This body joins a 25 mm quartz tube to gas, gauge and end closure on a vacuum furnace. Datum: where the side ports cross the tube's axis; x points away from the furnace.

- The tube ends at x = -13 and may grow 1 mm.
- A gland stops metal to metal at x = -36. Its 32.8 nose enters 4 mm; two 24 x 4 O-rings and a 32.8 spacer fill the next 11.
- Three M4 gland screws on a 56 circle, one toward -y.
- A KF25 joint at x = 44.
- Welded on at x = 0, seated 15 from the axis: an 18 mm gauge boss upward, a 6.35 purge pipe toward +y, a 12 mm gas connector toward -y.
- A welded cradle of 21 radius underneath, x = -23 to 23.

It must be leak-tight from 0.5 Pa to 0.2 bar gauge, below 200 °C. We need 60 a year.

I turn the body from one piece of 304 bar, so the only welds in the vacuum wall are those of the ports. The outside is 42, to lie in the cradle.

From the furnace side the bore steps down. It is 33 across for 15 mm, to take the rings and spacer, with a lead-in from 35 so that the slack rings slip in. Then comes a 26 seat for the tube. At x = -11.5 it narrows to 24, which stops the tube from wandering through and leaves it 1.5 mm to grow.

The three port sockets are milled 6 mm deep. Their floors keep 3 mm of metal for the pipes to stand on, with narrower gas holes through them.

At the mouth, three 5 mm thick ears take the gland screws. At the other end, a 28 mm neck leaves about 8 mm behind the KF rim for the clamp.

The part in CadQuery (millimetres):

```python
"""Inlet flange."""

import math
import cadquery as cq

GAS_BORE = 4.5
PIPE_D = 6.35
TUBE_L = 1710
FLANGE_X, FLANGE_D, FLANGE_MOUTH, FLANGE_NECK, FLANGE_END, FLANGE_EDGE = 868, 42, -36, 31, 44, 1
SEAL_BORE = 33
SPACER_L = 7
GLAND_NOSE = 4
TUBE_SEAT = 26
SEAL_LEAD_IN = (1, 2)
SPACER_GAP = 2
SEAL_DEPTH = GLAND_NOSE + 2 * SPACER_GAP + SPACER_L
SEAT_END = TUBE_L / 2 + 1.5 - FLANGE_X
EAR_T, EAR_PCD, EAR_W, EAR_RING = 5, 56, 11, 46
SOCKET_PLAY = 0.1  # round a stub that is welded in
DIAL_BOSS_D = 18
DIAL_BORE = 5
PORT_FLOOR = 15
KF = {25: (40, 26.2, 28, 24)}  # KF flange: rim, recess, tube, bore
KF_RIM = 3
KF_RECESS = 2.5
KF_SLOPE = math.tan(math.radians(15))


def turned(profile):
    """Revolves (x, radius) points about the X axis."""
    return cq.Workplane("XY").polyline(profile).close().revolve(360, (0, 0, 0), (1, 0, 0))


def ears(start, first):
    """A ring with three ears for the gland screws."""
    return (
        cq.Workplane("YZ", origin=(start, 0, 0))
        .circle(EAR_RING / 2)
        .extrude(EAR_T)
        .polarArray(EAR_PCD / 2 - 6, first, 360, 3)
        .slot2D(12 + EAR_W, EAR_W)
        .extrude(EAR_T)
        .edges("|X")
        .filter(lambda e: abs(math.hypot(e.Center().y, e.Center().z) - EAR_RING / 2) < 0.01 and abs(e.Center().z) > 0.01)
        .fillet(3.5)
        .polarArray(EAR_PCD / 2, first, 360, 3)
        .circle(4 / 2)
        .cutBlind(EAR_T)
    )


SEAL_SEAT = [
    (FLANGE_MOUTH, SEAL_BORE / 2 + SEAL_LEAD_IN[0]),
    (FLANGE_MOUTH + SEAL_LEAD_IN[1], SEAL_BORE / 2),
    (FLANGE_MOUTH + SEAL_DEPTH, SEAL_BORE / 2),
    (FLANGE_MOUTH + SEAL_DEPTH, TUBE_SEAT / 2),
    (SEAT_END, TUBE_SEAT / 2),
]  # lead-in, seal bore and tube seat
INLET_EAR = 180
INLET_PORTS = [  # way, socket, bore
    ((0, 0, 1), DIAL_BOSS_D, DIAL_BORE),
    ((0, 1, 0), PIPE_D, GAS_BORE),
    ((0, -1, 0), 12, GAS_BORE),  # process gas
]

r = FLANGE_D / 2
rim, recess, tube, bore = KF[25]
back = KF_RIM + KF_SLOPE * (rim - tube) / 2

# body with the KF flange at its end
flange = turned([
    (FLANGE_MOUTH, 0),
    (FLANGE_MOUTH, r),
    (FLANGE_NECK - FLANGE_EDGE, r),
    (FLANGE_NECK, r - FLANGE_EDGE),
    (FLANGE_NECK, tube / 2),
    (FLANGE_END - back, tube / 2),
    (FLANGE_END - KF_RIM, rim / 2),
    (FLANGE_END, rim / 2),
    (FLANGE_END, 0),
])
flange = flange.union(ears(FLANGE_MOUTH, INLET_EAR))

# seal seat, bore and KF recess
flange = flange.cut(turned([
    (FLANGE_MOUTH, 0),
    *SEAL_SEAT,
    (SEAT_END, bore / 2),
    (FLANGE_END - KF_RECESS, bore / 2),
    (FLANGE_END - KF_RECESS, recess / 2),
    (FLANGE_END, recess / 2),
    (FLANGE_END, 0),
]))

for way, socket, port_bore in INLET_PORTS:
    plane = cq.Plane(origin=(0, 0, 0), xDir=(1, 0, 0), normal=way)
    flange = flange.cut(
        cq.Workplane(plane)
        .workplane(offset=PORT_FLOOR)
        .circle((socket + SOCKET_PLAY) / 2)
        .extrude(FLANGE_D - PORT_FLOOR)
    )
    flange = flange.cut(cq.Workplane(plane).circle(port_bore / 2).extrude(PORT_FLOOR))

result = flange
```
